- Front end of a tube that measures direct sunlight. It sets the field of view and keeps the weather out.
- Datum: the tube's front face, on its axis.
- The tube is Ø45 outside. Its mouth has an M36 × 1 thread, 8 deep, opened to Ø36.7 for the first 2.2 mm for a 1.5 mm O-ring.
- A stack of Ø34.8 light baffles ends 7 mm inside the mouth and must be held there.
- The detector is a black spot of Ø8, 142 mm behind the datum.
- Field of view: 5° in full. The whole spot must stay lit until the sun is 1° off the axis.
- Window: quartz, 24 × 2.
- Rain must run off the window at any tilt. The hood comes off for cleaning, by hand.

Two angles fix the optics. The field needs an aperture radius of tan 2.5° times its distance from the detector, and the 1° limit needs that radius to exceed the spot's 4 mm by tan 1° times the distance. A 14 mm aperture about 162 mm away meets both: 2 × atan(7/162) = 5°, and atan(3/162) = 1.06°.

The hood therefore stands 23 mm ahead of the tube. A thin web, 1.5 mm thick, forms the aperture just behind the window, and the bore behind it opens to 28 mm so that nothing else limits the view.

The window is bonded into a 24.4 mm seat, 2 mm deep. Its face lies flush, so no rim holds water, however far round the thread stops.

All of this is round, so I turn it from 6061 and anodise it. The M36 × 1 spigot has a relief for the O-ring and is 7 mm long, just enough to meet the baffle stack and hold it. The outside is Ø47.

The part in CadQuery (millimetres):

```python
"""Hood."""

import math
import cadquery as cq

LEAD_IN = 0.5
EDGE = 0.3
CORD_GROOVE = (2, 1.15)  # wide, deep
TUBE_ENDS = (-89, 81)
TUBE_THREAD = (36, 1)
SPIGOT = 7
HOOD_D, HOOD_END = 47, 104
APERTURE, WINDOW = 14, (24, 2)  # the window lies flush in the hood's face, so that rain runs off however the hood is screwed home
BAFFLE_BORE = 31
BAFFLE_T = 1.5


def corners(points):
    """A line of (diameter, z), with a corner broken where a third number gives the chamfer."""
    line = []
    for k, (d, z, *broken) in enumerate(points):
        for other in (points[k - 1], points[(k + 1) % len(points)]) if broken else ():
            run = math.hypot((other[0] - d) / 2, other[1] - z)
            line.append((d + (other[0] - d) * broken[0] / run, z + (other[1] - z) * broken[0] / run))
        if not broken:
            line.append((d, z))
    return line


def half_section(points):
    return cq.Workplane("XZ").polyline([(d / 2, z) for d, z in corners(points)]).close()


def spigot_line(thread, root, way):
    """A threaded spigot that stands out from z = root, with its relief."""
    d, pitch = thread
    return [(d - 1.6 * pitch, root), (d - 1.6 * pitch, root + way * CORD_GROOVE[0]), (d, root + way * CORD_GROOVE[0]), (d, root + way * SPIGOT, 0.7)]


HOOD_L = HOOD_END - TUBE_ENDS[1]
WINDOW_Z = HOOD_L - WINDOW[1]
HOOD_LINE = [*spigot_line(TUBE_THREAD, 0, -1)[::-1], (HOOD_D, 0, EDGE), (HOOD_D, HOOD_L, LEAD_IN), (WINDOW[0] + 0.4, HOOD_L, EDGE),
             (WINDOW[0] + 0.4, WINDOW_Z), (APERTURE, WINDOW_Z), (APERTURE, WINDOW_Z - BAFFLE_T), (BAFFLE_BORE - 3, WINDOW_Z - BAFFLE_T), (BAFFLE_BORE - 3, -SPIGOT)]

hood = half_section(HOOD_LINE).revolve(360, (0, 0, 0), (0, 1, 0))

result = hood
```
